When the owner carries a full dust tank to the bin, nothing should fall out of its inlet. Design the non-return flap.

The inlet is a slot 56 wide and 16 high in a wall 2 mm thick. Two 3 mm holes go through the same wall, 24 mm apart and centred over the slot, with their centres 16.3 mm above the middle of the slot's height. The flap hangs on the dust side. On the other side, the robot's bulkhead stands 1.5 mm from the wall when the tank is in.

The fan's suction, up to 2,700 Pa, must swing it about 60° open, so that fluff and crumbs pass. It must fall shut by itself when the fan stops. It gets dusty, is rinsed with the tank and flexes at every start for years. It should go in without tools or glue. 100,000 a year.

A hinge with a pin would clog with hair, so the flap is its own hinge: one sheet of soft silicone, 0.8 thick, that bends between its fixing and the slot. Silicone stands the flexing and the rinsing.

The sheet is 62 × 29.7. It covers the slot by 3 mm at both sides and below, so dust can't slip past the edges. It weighs under 2 g. Full suction on the slot would push with 2,700 Pa × 56 × 16 mm = 2.4 N, over a hundred times its weight, so even a weak flow lifts it. Its weight and springiness bring it back.

Two buttons are moulded on. Their 3.1 necks fill the 3 mm holes and are as long as the wall is thick. The heads are 3.6 across and tapered, to be pulled through from inside and then hold. Being soft, they also strip out of a plain two-part press mould.

The heads alone would leave nothing to pull them by. They are 1.2 long, so their tips would end inside the 2 mm wall, and a soft button pushed from behind tends to swell and jam. Each head therefore has a tail on its tip, 2 across and 15 long, of which 13 stick out of the wall to be gripped before the head goes in. It tapers slightly, to leave the mould easily. It is drawn through by hand and snipped off flush with the head, which then stands 0.3 clear of the bulkhead. So fitting does take one tool, a pair of snips.

CAD program (build123d, mm):

```python
"""Inlet flap. Hangs inside the dust inlet from two buttons that are pulled through the wall; the air lifts it. Drawn in x and y, with y up, about the middle between the buttons; z points into the tank, and the sheet lies on the wall at z = 0.
MOUTH_Z and the buttons' 52.3 are heights above the floor that the robot drives on; MOUTH_HALF is 2 more than half the slot's width."""

import math
from build123d import *

DRAFT = 0.6
MOUTH_HALF = 30
MOUTH_Z = 28
FLAP_T = 0.8
FLAP_BUTTON = (12, 52.3)


def pair(*points):
    """The points and their images on the left side."""
    return [(side * x, y) for x, y in points for side in (1, -1)]


def rect(x0, x1, y0, y1, r=0):
    with BuildSketch() as sketch:
        with Locations(((x0 + x1) / 2, (y0 + y1) / 2)):
            RectangleRounded(abs(x1 - x0), abs(y1 - y0), r) if r else Rectangle(abs(x1 - x0), abs(y1 - y0))
    return sketch.sketch


def disc(d, *centres):
    with BuildSketch() as sketch:
        with Locations(*(centres or [(0, 0)])):
            Circle(d / 2)
    return sketch.sketch


def prism(sketch, z0, z1, draft=DRAFT, on=Plane.XY, r=0):
    """The sketch, extruded from z0 to z1 above a plane; its sides lean in by the draft on the way, and r rounds the edges at its end."""
    start, way, solids = on.offset(z0), on.z_dir * math.copysign(1, z1 - z0), []
    for face in sketch.faces():
        solid = Solid.extrude(start.location * face, way * abs(z1 - z0))
        sides = [f for f in solid.faces() if abs(f.normal_at().dot(way)) < 0.01]
        solid = solid.draft(sides, Plane(start.origin, z_dir=way), draft) if draft else solid
        solids.append(solid.fillet(r, solid.faces().sort_by(Axis(start.origin, way))[-1].edges()) if r else solid)
    return solids


def pull(sketch, z0, z1, draft=DRAFT, on=Plane.XY, mode=Mode.ADD, r=0):
    """Feature: a drafted extrusion."""
    add(prism(sketch, z0, z1, draft, on, r), mode=mode)


buttons = pair((FLAP_BUTTON[0], 0))
with BuildPart() as flap:
    pull(rect(-MOUTH_HALF - 1, MOUTH_HALF + 1, MOUTH_Z - 3 - FLAP_BUTTON[1], 2.4, 2), 0, FLAP_T, 0)
    pull(disc(3.1, *buttons), 0, -2, 0)
    pull(disc(3.6, *buttons), -2, -3.2, 30)
    pull(disc(2, *buttons), -3.2, -18.2)  # tails that draw the heads through the wall, and are then snipped off flush

result = flap.part
```
